A drone's 9.5 kg battery is lowered by hand onto a tray, and one of these at the middle of each side keeps it from sliding; 960 are needed a year. Counting from the battery's side and up from the 2 mm tray, the tray ends 10 mm out, and the battery's underside lies 5 mm up on a soft pad. For each block the tray has two 3.4 mm holes, 22 mm apart and 4.5 mm out, for 2.9 x 9.5 mm tapping screws. If the aircraft tips over, the push reaches 190 N, twice the battery's weight, and the battery's skin is soft and must not be cut, either then or while it is being lowered in.

Sintered PA12 is kind to the battery's skin, takes tapping screws directly and needs no mould, so one small block serves all four sides.

It is 36 mm long, 8 mm thick and 18 mm high. With 0.5 mm of play to the battery it ends 1.5 mm inside the tray's edge. The top edge toward the battery has a 4 mm chamfer that leads the battery in. Below it and a 1 mm rounding, the upright face reaches 13.6 mm up, so it overlaps the battery's side by 8.6 mm.

Two screws from under the tray enter 2.3 mm holes, 10 mm deep and 22 mm apart. Pushed at 13.6 mm height, the block tips about its outer edge, 4 mm from the screws: 190 x 13.6 / 4 / 2 = 320 N a screw. I expect the nylon threads to hold that, but a pull test should confirm it. The outer upright edges are rounded by 2 mm. Left sharp, the edges round the upright face, the slope and the top could cut the battery's skin, so all of them but the one on the tray are rounded by 1 mm.

The model, in CadQuery:

```python
"""Pack stop. Takes the pack's push; its sloping top leads the pack in.

The origin is on the tray, under the block's middle and 4.5 mm out from the pack's side; y points away from the pack.
"""

import cadquery as cq

STOP, STOP_SCREW = (36, 8, 18), 11

length, width, height = STOP
stop = (
    cq.Workplane("XY")
    .box(length, width, height, centered=(True, True, False))
    .edges(">Z and <Y")
    .chamfer(4)
    .edges("|Z and >Y")
    .fillet(2)
)
# The edges round the upright face, the slope and the top, which must not cut the pack's skin
stop = (
    stop.edges()
    .filter(lambda e: e.Center().z > height - 5 or (e.Center().y < 1 - width / 2 and e.Center().z > 1))
    .fillet(1)
)
screws = (
    cq.Workplane("XY")
    .pushPoints([(STOP_SCREW, 0), (-STOP_SCREW, 0)])
    .circle(2.3 / 2)
    .extrude(10)
)

result = stop.cut(screws)
```
